The lower link of a small robot arm consists of two 5 mm plates, 40 mm apart, of which only one is driven. Two of these parts, 50 and 88 mm from the shoulder axis on the link's centre line, hold the plates parallel and carry the torque that passes between them. At worst that is a drive's whole 3.6 N·m, when the arm runs against one of the stop pins in the undriven plate. Each plate has holes for countersunk M4 × 12 screws there; an air tube passes alongside, 7 mm from the part's axis at its nearest. Twenty are needed a year.

The whole 3.6 N·m, carried by two spacers 38 mm apart, puts 95 N across each one. I turn them from aluminium 6061-T6 bar, 10 mm in diameter and 40 mm long. The faced ends set the distance between the plates and keep them parallel.

With both ends clamped, 95 N bends the bar by 95 × 20 = 1900 N·mm. At the threaded end the section modulus is about 96 mm³, so the stress is 20 MPa. The diameter serves mainly to give the plates a broad seat, and it still leaves 2 mm to the air tube.

Each end has an M4 thread 9 mm deep. The screw reaches 7 mm into it past the 5 mm plate, so it cannot bottom before it clamps. A 0.3 mm chamfer on the rims keeps burrs off the seats.

The model, in CadQuery:

```python
"""Arm spacer."""

import cadquery as cq

EDGE = 0.3  # chamfer on the rims of both ends
PITCH = {2: 0.4, 2.5: 0.45, 3: 0.5, 4: 0.7, 5: 0.8}
REAR_GAP = 40
SPACER_D = 10
ARM_SPACER = (SPACER_D, REAR_GAP, 4, 9)


def tapped(d, depth):
    """A blind thread below z = 0, with the drilled room under it."""
    core, floor = (d - PITCH[d]) / 2, -depth - 3 * PITCH[d]
    return (
        cq.Workplane("XZ")
        .polyline([(0, 0), (0, floor - 0.6 * core), (core, floor), (core, -depth), (d / 2, -depth), (d / 2, 0)])
        .close()
        .revolve(360, (0, 0), (0, 1))
    )


def tapped_bar(outside, length, thread, depth):
    """A round bar with a thread in each end."""
    hole = tapped(thread, depth)
    return (
        cq.Workplane("XY")
        .circle(outside / 2)
        .extrude(length)
        .edges("%CIRCLE")
        .chamfer(EDGE)
        .cut(hole.rotate((0, 0, 0), (1, 0, 0), 180))
        .cut(hole.translate((0, 0, length)))
    )


result = tapped_bar(*ARM_SPACER)
```
